A cart's shell stands clear of its welded frame all round. Where screws tie the two together, the gap must be filled, or the thin shell is pulled inward.

- Datum: the axis of a level M5 screw.
- The gap is 2 mm as designed, but varies from cart to cart.
- On the frame's side is a flat steel face, 30 mm wide, from 20 mm below the axis to 6.5 mm above it. Higher up it slopes away.
- The shell's lower edge is 20 mm below the axis. Nothing may show under it.
- The filler goes in last, from below, with the screw already in place but loose.
- The screw clamps with about 4 kN, through a rail on the shell's outside. The rail bears on a strip 15 mm high, centred on the axis.
- Indoor use, no movement. Needed: 1,600 a year.

Since the screw is already in, a plain hole won't do. The shim is a fork: a slot 6.6 mm wide, open at the top, slides up astride the M5 screw.

It is cut by laser from DC01 sheet and zinc-plated. The standard thickness is 2 mm, the designed gap; the fitter picks another gauge where a frame or shell has come out differently. A flat blank makes that cheap, as only the sheet changes.

The shim is 30 wide, like the face behind it, and 28 tall. Its lower edge ends level with the shell's, so it can be reached with a finger but doesn't show. The top reaches 8 mm above the screw, which puts steel on both sides of it.

The rail presses from 7.5 mm below the axis upward, and the flat face ends 6.5 mm above it. Between these heights about 360 mm² remains round the slot, so 4 kN presses with 11 MPa, which is little for steel. The corners are rounded to 3 mm.

CAD program (CadQuery, mm):

```python
"""Shell shim. Pushed up between the shell and the frame's flat face (TAB), astride the loose screw; its thickness is picked to suit the gap.

The screw's axis is z, and y points up; the face at z = 0 lies against the shell.
"""

import cadquery as cq

CLEARANCE = 25  # under the skirt
SHELL_PLAY = 2  # all round between shell and frame, for two weldments and their coats; shims fill it at the screws
BUMPER_Z = 45
BASE_T = 4
BASE_TOP = CLEARANCE + BASE_T
TAB = (30, 28)
CLEAR = {3: 3.4, 4: 4.5, 5: 5.5, 6: 6.6, 8: 9}
TAB_TOP = BASE_TOP + TAB[1] - BUMPER_Z

slot = (
    cq.Workplane("XY")
    .center(0, TAB_TOP / 2)
    .slot2D(TAB_TOP + CLEAR[6], CLEAR[6], 90)
    .extrude(-SHELL_PLAY)
)

shim = (
    cq.Workplane("XY")
    .center(0, CLEARANCE - BUMPER_Z + TAB[1] / 2)
    .rect(TAB[0], TAB[1])
    .extrude(-SHELL_PLAY)
    .edges("|Z")
    .fillet(3)
    .cut(slot)
)

result = shim
```
